Four upright rods clamp the cover of an etch tank and also carry the 2.2 kg unit. This is one of them, without its crossbar and collar. Heights are from the cover's upper face, on the rod's axis.

- The cover is 2.5 mm thick, with a 9 mm hole.
- Directly below it is a 5/16-18 UNC thread, open at the bottom.
- A washer, 16 mm outside, 8.4 mm bore and 1.6 mm thick, lies on the cover and must be pressed down by the rod.
- A round crossbar, 9.525 mm in diameter, is joined across the top with its axis at 239.8 mm.
- A gloved hand may apply 5 N m, which pulls the screw with up to 3.4 kN.
- The lower end meets moist HF.
- 160 are needed a year.

Cold-drawn 316L bar of 9.525 mm is used at its stock diameter, so only the lower end is turned. That end is 7.94 mm in diameter and 13.1 mm long: washer, cover and 9 mm in the thread below.

At 3.4 kN the thread's 33.8 mm² carries 101 MPa, and about 127 MPa with torsion, against a yield of 310 MPa, or 170 MPa where a weld has annealed the bar. The last 2.5 mm under the shoulder stays plain, to centre the washer and give the thread a run-out. A 1 mm chamfer starts the screw.

The shoulder overlaps the washer by only 0.56 mm all round, about 16 mm². The washer is therefore welded on, to share the load.

A saddle milled across the top fits the crossbar. Its ears stop 2 mm below the bar's axis, which leaves them about 0.4 mm thick at the tips instead of feathered, and better able to take the weld.

The part in OpenSCAD (millimetres):

```openscad
// Handle rod. The shoulder that the washer is welded to is at z = 0.

$fn = 96;

TANK_H = 12.7;
FOOT_H = 1.5;
TOP_Z = FOOT_H + TANK_H;
COVER_T = 2.5;
GASKET_T = 3;
SQUEEZE = 0.5;  // the threaded pieces under the cover stop it once its gasket is squeezed by a sixth, about 700 N a rod
COVER_Z = TOP_Z + GASKET_T - SQUEEZE;
WASHER_T = 1.6;
ROD_D = 9.525;
TIP_D = 7.94;
ENGAGED = 9;
TIP_CHAMFER = 1;
TIP_L = ENGAGED + COVER_T + WASHER_T;
BAR_L = 55;
BAR_Z = 259;
ROD_Z = COVER_Z + COVER_T + WASHER_T;
SADDLE_Z = BAR_Z - ROD_Z;
SADDLE_EAR = 2;

// Half section of a round piece, from [diameter, z] corners.
module section(points) {
    polygon([for (p = points) [p[0] / 2, p[1]]]);
}

top = SADDLE_Z - SADDLE_EAR;

module rod() {
    difference() {
        rotate_extrude()
            section([
                [0, -TIP_L],
                [TIP_D - 2 * TIP_CHAMFER, -TIP_L],
                [TIP_D, TIP_CHAMFER - TIP_L],
                [TIP_D, 0],
                [ROD_D, 0],
                [ROD_D, top],
                [0, top]
            ]);
        translate([0, 0, SADDLE_Z])
            rotate([0, 90, 0])
                cylinder(h = BAR_L, d = ROD_D, center = true);
    }
}

rod();
```
